A small video camera has to look forward over the box and aerial on a show machine's mast. The post lifts it off a flat steel arm.

- Below: the arm is 4.76 mm thick, with a 6.6 mm hole for an M6 × 16 screw from beneath.
- Above: the camera weighs 0.28 kg, is 95 mm long and 48 mm high, and has a 1/4-20 socket 8 mm deep.
- The aerial stands 74 mm ahead of the post and reaches 76 mm above the arm. The camera's body and lens reach 64 mm ahead of the post and must stay above the aerial.
- The camera is screwed on and off by hand at each show.
- A snagged lead may pull sideways with 50 N at the camera's middle.
- One is made, for outdoor use.

Being all round, with a thread at each end, this is a lathe part, turned from aluminium bar to keep weight off the top of the mast.

At 110 mm high it holds the camera 34 mm above the aerial's tip. The shank is 14 mm across. A 50 N pull bends its foot with 6.7 N m, and around the tapped hole that gives 26 MPa. The groove at the stud's foot is the weakest place, at about 120 MPa even if the seat below the camera gives no help; 6061-T6 bears that.

The 1/4-20 stud is 7 mm long, so it stops 1 mm short of the bottom of the camera's socket. A plain stud would keep the camera from seating on the shoulder: the thread can't be cut right up to it, and the socket would bind on the last, shallow turn. So the stud has a groove at its foot, 2 mm wide and 4.7 mm across, just under the thread's root. That leaves 5 mm of thread, of which the tip's chamfer takes 0.8 mm, so just over three full turns hold the camera. The M6 thread below is 14 mm deep and takes the 11 mm of screw that passes the arm. A 28 mm collar, 14 mm high, gives fingers something to hold while the camera is screwed on.

CAD program (CadQuery, mm):

```python
"""Camera post."""

import cadquery as cq

COARSE = {3: 0.5, 4: 0.7, 5: 0.8, 6: 1, 8: 1.25, 10: 1.5, 12: 1.75, 14: 2, 16: 2}
CAMERA_THREAD = (6.35, 1.27)
CAMERA_POST_D = 14
CAMERA_POST_H = 110
CAMERA_COLLAR = (28, 72, 86)


def turned(*outline):
    """A round body about z, from its half section as (radius, z)."""
    return cq.Workplane("XZ").polyline(outline).close().revolve(360, (0, 0, 0), (0, 1, 0))


def tapped(size, depth):
    """A blind hole with the drill's point; a thread over its deeper tapping drill."""
    radius, floor = (size - COARSE[size]) / 2, depth + 3 * COARSE[size]
    return turned((0, 0), (size / 2, 0), (size / 2, depth), (radius, depth), (radius, floor), (0, floor + 0.6 * radius))


STUD_L, CAMERA_POST_THREAD = 7, 14
STUD_GROOVE = (4.7, 2)  # diameter, width; the thread runs out in it, so the camera seats on the shoulder
CAMERA_POST_OUTLINE = [(CAMERA_THREAD[0] / 2 - 0.8, CAMERA_POST_H + STUD_L), (CAMERA_THREAD[0] / 2, CAMERA_POST_H + STUD_L - 0.8),
                       (CAMERA_THREAD[0] / 2, CAMERA_POST_H + STUD_GROOVE[1]), (STUD_GROOVE[0] / 2, CAMERA_POST_H + STUD_GROOVE[1]), (STUD_GROOVE[0] / 2, CAMERA_POST_H),
                       (CAMERA_POST_D / 2, CAMERA_POST_H), (CAMERA_POST_D / 2, CAMERA_COLLAR[2]), (CAMERA_COLLAR[0] / 2, CAMERA_COLLAR[2])]


def make_camera_post():
    """A collar to grip it by, and a 1/4-20 stud for the camera."""
    post = turned((0, CAMERA_POST_H + STUD_L), *CAMERA_POST_OUTLINE, (CAMERA_COLLAR[0] / 2, CAMERA_COLLAR[1]), (CAMERA_POST_D / 2, CAMERA_COLLAR[1]), (CAMERA_POST_D / 2, 0), (0, 0))
    return post.cut(tapped(6, CAMERA_POST_THREAD))


result = make_camera_post()
```
